- Seals a 5.5 mm encoder lead where it leaves a motor's metal cover, against water jets and oil mist.
- Seat in the cover: a round pocket, 8.5 across and 2.5 deep, with a 5.8 hole for the lead in its floor.
- A flat clamp with a 5.5 hole is screwed down over the pocket until it touches the cover.
- The lead does not move in use. A ferrule elsewhere takes its pull.
- Temperature: up to about 93 °C on the inner side.
- The motor is made 20,000 times a year, with one such lead each.

The clamp stops on metal, so the seal's height alone sets its squeeze. I make it 3 high for a 2.5 pocket: 0.5, or 17 %, is pressed out of the height. The rubber can't escape outward, so it tightens on the lead and on the pocket's wall together. An O-ring would touch the lead only on a narrow line, and a lead's sheath is seldom quite round.

Bore and outside follow lead and pocket, 5.5 and 8.5, so it goes in without force. A 0.3 chamfer on the lower outer edge helps it in but takes up little of the squeezed rubber; most of it must press into the lead's soft sheath, which is to be tested.

NBR stands the oil mist and the temperature. The plain ring is pressed in a simple shut mould, parted at its upper face.

The part in CadQuery (millimetres):

```python
"""Lead bush."""

import cadquery as cq

LEAD = 0.3  # lead-in chamfer
SIGNAL_D = 5.5
BUSH_D = 8.5
BUSH_H = 3

result = (
    cq.Workplane("XY")
    .circle(BUSH_D / 2)
    .circle(SIGNAL_D / 2)
    .extrude(BUSH_H)
    .faces("<Z")
    .edges(cq.selectors.RadiusNthSelector(-1))
    .chamfer(LEAD)
)
```
